- Takes a relay's control wire under a screw clamp and leads 14 mA to a circuit board below.
- Datum: screw axis, with z = 0 on the face of the threaded bush that this part rests on.
- Bush: M3.5, head 6.3 mm across. The screw is tightened to 1 N·m.
- Plastic cheeks stand 7.4 mm apart, centred on the axis.
- Towards the wire entry there is room to 5.9 mm from the axis.
- Away from it, the plastic deck ends 7.4 mm from the axis.
- Board: top at z = −10.0, 1 mm thick, with a 2.0 mm plated hole 9.7 mm behind the axis. It is soldered from above.
- Epoxy later fills the space up to z = −6.6.
- Required: 200,000 a year.

Fourteen milliamps would pass through almost any strip, so the screw sets the section. At 1 N·m an M3.5 screw presses with about 1,430 N. Between the 4.2 mm hole and the bush's 6.3 mm head that is 83 MPa, which cold-rolled brass carries. The strip is 7 × 0.8 mm, pierced and bent to an L in a progressive die, then tinned for contact and soldering.

The 7 mm width leaves 0.2 mm to each cheek, so the cheeks stop the palm from turning with the screw. The palm ends 4.5 mm in front of the axis. The leg drops 9.7 mm behind it, 1.9 mm clear of the deck's edge, and the epoxy grips its lower part.

The leg narrows to a 1.5 mm tail. Its 1.7 mm diagonal enters the 2 mm hole, and the tip shows 1 mm below the board. The shoulders stop 0.5 mm above the board, leaving the joint open to the iron.

The model, in OpenSCAD:

```openscad
// Control terminal. Here z = 0 is the palm's upper face, 0.8 mm above the face of the bush.

$fn = 96;
eps = 0.01;

TERMINAL_Z = 18.2;
CONTROL_W = 7;
CONTROL_T = 0.8;
CONTROL_R = 1;
CONTROL_HOLE = 4.2;
CONTROL_LEG = 9.7;
TIP = 4.5;
TAIL_W = 1.5;
TAIL_L = 2.5;
TAIL_GAP = 0.5;
BOARD_T = 1;
BOARD_Z = 6.4;
TAIL_Z = BOARD_Z + BOARD_T + TAIL_GAP - TAIL_L - TERMINAL_Z;

function arc(centre, r, from, to, steps = $fn / 4) =
    [for (i = [0:steps])
        let (a = from + (to - from) * i / steps)
        centre + r * [cos(a), sin(a)]];

// Leg down, bend and flat tongue, drawn in YZ and centred on x
module bent_strip(leg, end, tip, width, thick, radius) {
    bend = [-leg + thick / 2 + radius, -thick - radius];
    rotate([90, 0, 90])
        linear_extrude(width, center = true)
            polygon(concat(
                [[tip, -thick], [tip, 0]],
                arc(bend, radius + thick, 90, 180),
                [[-leg - thick / 2, end], [-leg + thick / 2, end]],
                arc(bend, radius, 180, 90)
            ));
}

difference() {
    bent_strip(CONTROL_LEG, TAIL_Z, TIP, CONTROL_W, CONTROL_T, CONTROL_R);

    translate([0, 0, -CONTROL_T - eps])
        cylinder(d = CONTROL_HOLE, h = CONTROL_T + 2 * eps);

    // Solder tail on the leg; its shoulders stay clear of the board
    for (side = [-1, 1])
        translate([side * (CONTROL_W + TAIL_W) / 2, -CONTROL_LEG, TAIL_Z])
            cube([CONTROL_W, 2 * CONTROL_LEG, 2 * TAIL_L], center = true);
}
```
